At the rear of a small vacuum cylinder, a removable cap closes the bore and carries the piston's soft stop. The cylinder's end face is the datum. Inside it are a 24.4 mm bore, 2 mm deep, for a 22 x 1.5 mm O-ring, and then an M24 x 1 thread to 8.5 mm.

The stop is a soft washer, 18.2 mm across and 2 mm thick, and its face must lie 6 mm inside the datum. The piston meets it with a crown 15 mm across and 3 mm high, followed by a 21.7 mm head, at an estimated 40 N once a sheet. The washer must stay in place when the piston leaves. The closed cylinder has to pass through a 31 mm sleeve, with 8 mm free behind the datum. Vacuum reaches 60 kPa. Production is 2,000 a year.

Thread, seal seat and washer recess share one axis, so the cap is turned from 6061-T6 bar with all three in one chucking, then anodised. A 30 mm flange, 2.5 mm thick, seats on the cylinder and still passes the sleeve.

The O-ring sits on a 22 mm diameter. The gap to the 24.4 mm bore is 1.2 mm, which squeezes the 1.5 mm cord by 20%. Five millimetres of thread follow.

The recess floor lies 4 mm in, which puts the washer's face at 6 mm. The washer snaps into an 18.5 mm seat behind a 17 mm lip, so it needs no glue. The 15 mm crown passes that lip with 1 mm all round.

A 6 mm hexagon socket, 3.5 mm deep, is broached from behind, so no key flats stand out. Its pilot drill's point stops 1.2 mm short of the recess and the floor stays airtight.

The model, in FreeCAD:

```python
"""Cap. Origin on the face that seats on the barrel's tail. The stop washer snaps behind the lip of the recess.
Its flange passes through the collar, so that the cylinder goes in whole."""

import FreeCAD as App
import Part
from FreeCAD import Vector
from math import cos, radians, sin, tan

EDGE, LEAD_IN = 0.3, 0.5
CAP_D, CAP_FLANGE = 30, 2.5
CAP_THREAD_D = 24
CAP_THREAD_L = 5
ORING_D = 22
GLAND_W = 2
CAP_RECESS_D, CAP_RECESS, STOP_SEAT_D, STOP_SEAT_W = 17, 3, 18.5, 2.1
CAP_KEY, CAP_KEY_DEPTH, CAP_PILOT_D, CAP_PILOT_DEPTH = 6, 3.5, 6.1, 4.2
CAP_L = GLAND_W + CAP_THREAD_L
CAP_FLOOR = CAP_L - CAP_RECESS


def revolved(corners):
    """The solid of a closed outline of points (diameter, z), turned about Z."""
    points = [Vector(d / 2, 0, z) for d, z in corners]
    section = Part.Face(Part.makePolygon(points + points[:1]))
    return section.revolve(Vector(0, 0, 0), Vector(0, 0, 1), 360)


def hexagon(across_flats, z=0):
    radius = across_flats / 2 / cos(radians(30))
    points = [Vector(radius * cos(radians(60 * i)), radius * sin(radians(60 * i)), z) for i in range(6)]
    return Part.Face(Part.makePolygon(points + points[:1]))


CAP_OUTLINE = [
    (0, -CAP_FLANGE), (CAP_D - 2 * LEAD_IN, -CAP_FLANGE), (CAP_D, -CAP_FLANGE + LEAD_IN), (CAP_D, 0),
    (ORING_D, 0), (ORING_D, GLAND_W), (CAP_THREAD_D, GLAND_W),
    (CAP_THREAD_D, CAP_L - 0.7), (CAP_THREAD_D - 2 * 0.7, CAP_L),
    (CAP_RECESS_D + 2 * EDGE, CAP_L), (CAP_RECESS_D, CAP_L - EDGE),
    (CAP_RECESS_D, CAP_FLOOR + STOP_SEAT_W), (STOP_SEAT_D, CAP_FLOOR + STOP_SEAT_W),
    (STOP_SEAT_D, CAP_FLOOR), (0, CAP_FLOOR)]

# The pilot hole ends in the drill's 140 degree point
pilot_end = -CAP_FLANGE + CAP_PILOT_DEPTH
pilot = revolved([
    (0, -CAP_FLANGE), (CAP_PILOT_D, -CAP_FLANGE), (CAP_PILOT_D, pilot_end),
    (0, pilot_end + CAP_PILOT_D / 2 / tan(radians(140 / 2)))])
key = hexagon(CAP_KEY, -CAP_FLANGE).extrude(Vector(0, 0, CAP_KEY_DEPTH))

result = revolved(CAP_OUTLINE).cut(pilot).cut(key)
Part.show(result)
```
